- What it does: joins the two side rails of a six-wheeled rover and forms the floor under its ball ramp.
- Datum: x from the rover's middle, z from the top of the rails' lower tier.
- Rail studs below: x = -60 and 60 mm, in rows 8 mm apart, 4.88 mm across and 1.7 mm high. The rails' outer faces are at x = -64 and 64 mm.
- Standing on it, with their undersides at z = 3.2 mm: the rails' upper beams at x = ±60, motor supports at ±52, ±44 and ±36, channel walls at ±28 and the ramp at ±4 and ±12 mm. All have sockets on an 8 mm pitch.
- Two small beams hang from the underside of one copy by studs at x = ±4 mm.
- This part of the floor is 32 mm long, shared by two equal pieces.
- Load: the wheels of one side press up with 2.7 N, 27 mm outside the rail's middle.
- Dry hall, taken apart by hand. Two a year.

The wheels stand outside the rails and try to turn them over, with 2.7 x 27 = about 73 N mm. A floor made of short plates would open at its joints, so each plate runs in one piece from rail to rail: 16 studs, 127.8 mm. It is two studs wide and holds two studs at each end, which also keeps the rails square.

The height is fixed at 3.2 mm. With a 1.0 mm roof and two side walls of 1.5 mm, the section modulus is about 7 mm³. Even if one plate takes the whole moment, the stress is 73 / 7 = 10 MPa, which tough resin bears.

All 32 studs are there, so walls, ramp and motor supports find theirs. Tubes underneath grip the rail studs and those of the hanging beams. The plate is printed with the studs up. Each stud is 0.08 mm over its socket and has a 0.3 mm lead-in, to be pressed home by hand.

The part in build123d (millimetres):

```python
"""Floor plate."""

from math import sqrt
from build123d import *

PITCH = 8.0
PLATE = 3.2
GAP = 0.2  # between neighbours
GRIP = 0.08  # of the studs, which have no barb, as they must part by hand
SOCKET, SOCKET_H = 4.8, 2.0
STUD_D, STUD_H, STUD_BORE, LEAD_IN = SOCKET + GRIP, 1.7, 3.0, 0.3
TUBE_BORE, ROOF = 4.6, 1.0
BASE = (Align.CENTER, Align.CENTER, Align.MIN)


def turned(*points):
    """The solid that an outline of (radius, z) points sweeps about Z."""
    with BuildPart() as part:
        with BuildSketch(Plane.XZ):
            Polygon(*points, align=None)
        revolve(axis=Axis.Z)
    return part.part


def stud(hollow=False):
    inner = STUD_BORE / 2 if hollow else 0
    return turned((inner, 0), (STUD_D / 2, 0), (STUD_D / 2, STUD_H - LEAD_IN), (STUD_D / 2 - LEAD_IN, STUD_H), (inner, STUD_H))


def underside(columns, rows, depth, posts=True):
    """The room under a brick, whose walls grip the studs together with pins (one row) or tubes."""
    with BuildPart() as room:
        with BuildSketch():
            Rectangle((columns - 1) * PITCH + SOCKET, (rows - 1) * PITCH + SOCKET)
            if posts:
                with GridLocations(PITCH, PITCH, columns - 1, max(rows - 1, 1)):
                    Circle((PITCH - SOCKET) / 2 if rows == 1 else PITCH / sqrt(2) - SOCKET / 2, mode=Mode.SUBTRACT)
                    if rows > 1:
                        Circle(TUBE_BORE / 2)
        extrude(amount=depth)
    return room.part


def outside(columns, rows, height):
    with BuildPart() as part:
        with BuildSketch():
            Rectangle(columns * PITCH - GAP, rows * PITCH - GAP)
        extrude(amount=height)
    return part.part


columns = 16
rows = 2
height = PLATE
holes = False

with BuildPart() as part:
    add(outside(columns, rows, height))
    add(underside(columns, rows, height - ROOF), mode=Mode.SUBTRACT)
    if rows == 1 and height > PLATE:  # webs tie the pins to the walls
        with BuildSketch(Plane.XY.offset(height - ROOF)), GridLocations(PITCH, PITCH, columns - 1, 1):
            Rectangle(1.2, SOCKET + 1)
        extrude(amount=height - ROOF - SOCKET_H, dir=(0, 0, -1))
    top = stud()
    with Locations((0, 0, height)), GridLocations(PITCH, PITCH, columns, rows):
        add(top)
    if holes:
        with GridLocations(PITCH, PITCH, columns - 1, rows - 1):
            Cylinder(TUBE_BORE / 2, height, align=BASE, mode=Mode.SUBTRACT)

result = part.part
```
